Design the large gear that turns a drone's rotor shaft from a small motor. Heights count up from the shaft's head, on which the gear stands.

- Pinion: brass, 11 teeth, module 0.3, 20°, profile shift +0.3, centre 11.9 mm away, from 0.8 to 3.8 mm up. The reduction should be 6 to 6.4.
- Shaft: 1.96 mm across, with a knurl under the gear whose crests stand 0.1 mm proud. Head 3.2 mm across.
- Bush above: bronze, bore 2 mm, outside 4 mm, lower face at 4.4 mm. In flight the rotor pulls the shaft up with 0.75 N, and this gear has to take that on the bush after 0.3 to 0.5 mm of lift.
- Housing: 21.7 mm bore round the shaft.

Torque at the rotor peaks at 9.2 N mm, at up to 7,200 rpm. Keep it light; it flies. No oil is added in service. 400,000 a year.

Module 0.3 on 11.9 mm centres gives 79 teeth in the pair, with 0.05 mm to spare, so the gear has 68 and the reduction is 6.18. A shift of −0.3 balances the pinion's.

The tooth force is 9.2 / 10.2 = 0.9 N. On a 2 mm face that is 0.9 / (2 × 0.3 × 0.4), about 4 MPa, which acetal carries easily. It also runs dry on brass and bronze. Injection moulding puts teeth and bore in one steel, so they run true to each other.

The teeth lie from 1.3 to 3.3 mm up. When the shaft lifts, they are still inside the pinion's width.

The hub is 4 mm across and 4 mm long. Its top is 0.4 mm below the bush and becomes the thrust face in flight. The bore is 1.94 mm, and the knurl cuts its own grip in it.

To save mass, the web is 0.9 mm thick and opened to six spokes.

CAD program (CadQuery, mm):

```python
"""Main gear. The top of the shaft's head, from which the brief counts heights, lies at z = 7.8."""

import math
import cadquery as cq

DRAFT = 1.0
KNURL_PRESS = 0.02  # at the knurl's middle; its crests stand 0.1 proud a side and cut their own splines
LEAD_IN = 0.3
MODULE = 0.3
GEAR_TEETH = 68
SHIFT = 0.3
BACKLASH = 0.07
PRESSURE_ANGLE = 20
GEAR_Z, GEAR_W, GEAR_WEB, GEAR_RIM_R, GEAR_HUB_D, GEAR_HUB_Z = 9.1, 2, 0.9, 8.3, 4, (7.8, 11.8)  # the rotor lifts 0.4 until this hub runs on the lower bush
GEAR_SPOKES, GEAR_SPOKE_W = 6, 1.6
SHAFT_D = 1.96


def lean(height, draft=DRAFT):
    return abs(height) * math.tan(math.radians(draft))


def polar(r, angle):
    return r * math.cos(math.radians(angle)), r * math.sin(math.radians(angle))


def post(d, z0, z1, draft=DRAFT):
    """A boss or hole that is d across at z0 and narrows toward z1."""
    height = abs(z1 - z0)
    cone = cq.Solid.makeCone(d / 2, d / 2 - lean(height, draft), height, cq.Vector(0, 0, z0), cq.Vector(0, 0, z1 - z0))
    return cq.Workplane(obj=cone)


def lead_in(d, z, way):
    """Chamfers the mouth of a hole that runs from height z in that way along z."""
    return post(d + 2 * LEAD_IN, z, z + way * (LEAD_IN + 0.1), 45)


def gear_outline(plane, teeth, shift):
    """Involute spur teeth with a tooth on +x; each of the pair gives half of the backlash."""
    pressure = math.radians(PRESSURE_ANGLE)
    pitch = MODULE * teeth / 2
    base, tip, root = pitch * math.cos(pressure), pitch + MODULE * (1 + shift), pitch - MODULE * (1.25 - shift)
    involute = lambda r: math.tan(a := math.acos(min(base / r, 1))) - a
    thickness = MODULE * (math.pi / 2 + 2 * shift * math.tan(pressure)) - BACKLASH / 2
    half = lambda r: math.degrees(thickness / (2 * pitch) + involute(pitch) - involute(r))
    start = max(base, root)
    point = lambda r, side, tooth: polar(r, 360 * tooth / teeth + side * half(r))
    wheel = plane.moveTo(*point(root, -1, 0))
    for k in range(teeth):
        if root < start:
            wheel = wheel.lineTo(*point(start, -1, k))
        wheel = (
            wheel.threePointArc(point((start + tip) / 2, -1, k), point(tip, -1, k))
            .threePointArc(polar(tip, 360 * k / teeth), point(tip, 1, k))
            .threePointArc(point((start + tip) / 2, 1, k), point(start, 1, k))
        )
        if root < start:
            wheel = wheel.lineTo(*point(root, 1, k))
        wheel = wheel.threePointArc(polar(root, 360 * (k + 0.5) / teeth), point(root, -1, k + 1))
    return wheel.close()


gear = gear_outline(cq.Workplane("XY", origin=(0, 0, GEAR_Z)), GEAR_TEETH, -SHIFT).extrude(GEAR_W)
for z, way in ((GEAR_Z, 1), (GEAR_Z + GEAR_W, -1)):
    gear = gear.cut(post(2 * GEAR_RIM_R, z, z + way * (GEAR_W - GEAR_WEB) / 2, 10))
for z in GEAR_HUB_Z:
    gear = gear.union(post(GEAR_HUB_D, GEAR_Z + GEAR_W / 2, z))

# windows between the spokes
windows = (
    cq.Sketch()
    .circle(GEAR_RIM_R - 1)
    .circle(GEAR_HUB_D / 2 + 1.2, mode="s")
    .parray(GEAR_RIM_R / 2, 0, 360, GEAR_SPOKES)
    .rect(GEAR_RIM_R, GEAR_SPOKE_W, mode="s")
    .reset()
)
gear = gear.cut(cq.Workplane("XY", origin=(0, 0, GEAR_Z)).placeSketch(windows).extrude(GEAR_W))

bore = (
    cq.Workplane("XY", origin=(0, 0, GEAR_HUB_Z[0]))
    .circle((SHAFT_D - KNURL_PRESS) / 2)
    .extrude(GEAR_HUB_Z[1] - GEAR_HUB_Z[0])
)
gear = gear.cut(bore).cut(lead_in(SHAFT_D - KNURL_PRESS, GEAR_HUB_Z[0], 1))

result = gear
```
